Every robot we ship must carry its identity, ratings and serial number where a service engineer finds them at once. The place is the middle of the front skirt, a flat upright sheet of painted aluminium.

From the skirt's lower edge, a light strip begins 102 mm up. Control panels begin 220 mm to the left and right of the middle. The information needs an area of at least 170 x 75 mm.

The skirt is splashed and wiped down daily. It has electrics behind it, so we want no new openings there. The plate carries no load. Fifty a year.

The plate only has to stay flat and legible, so it is 1 mm aluminium sheet, laser cut and powder coated. It is the same metal as the skirt, so the wet joint does not corrode as a mixed pair would.

At 180 x 84 mm it gives the marking its area and leaves 18 mm of the height free between the skirt's edge and the light strip. To each side 130 mm remains to the panels.

A blank plate would not identify the robot, and print on top of the coat would wear under daily wiping. So the identity, ratings and that robot's serial number are engraved through the coat, over 170 x 75 mm, and filled with black paint, which lies below the face that the cloth rubs. That leaves a margin of 5 mm at each end and 4.5 mm above and below. It is done before the plate is glued on.

It has no holes. It is glued on over its whole back, which keeps the skirt closed and leaves no screw heads to catch dirt. The corners have a 2 mm radius, so that a cloth does not snag and lift them.

The model, in build123d:

```python
"""Type plate. It lies flat with its back on z = 0 and y up the skirt; its middle, the origin, comes 43 above the skirt's lower edge."""

from functools import cache
from build123d import *

TYPE_PLATE = (180, 84)


def corners(size, centre=(0, 0)):
    return [(centre[0] + i * size[0] / 2, centre[1] + j * size[1] / 2) for i in (-1, 1) for j in (-1, 1)]


def slab(points, z0, z1, plane=Plane.XY, mode=Mode.ADD):
    """Extrudes an outline; a third number on a point is a corner radius."""
    with BuildSketch(plane.offset(z0)) as outline:
        Polygon(*[p[:2] for p in points], align=None)
        for x, y, r in (p for p in points if len(p) == 3 and p[2]):
            fillet(outline.vertices().sort_by_distance((x, y, 0))[0], r)
    extrude(outline.sketch, z1 - z0, dir=plane.z_dir, mode=mode)


def block(size, z0, z1, centre=(0, 0), r=0, plane=Plane.XY, mode=Mode.ADD):
    a, b, c, d = corners(size, centre)
    slab([(*p, r) for p in (a, c, d, b)], z0, z1, plane, mode)


@cache
def make_type_plate():
    with BuildPart() as plate:
        block(TYPE_PLATE, 0, 1, r=2)  # the marking is engraved through the coat at z = 1 and filled with black paint; it differs on each robot and is not drawn
    return plate.part


result = make_type_plate()
```
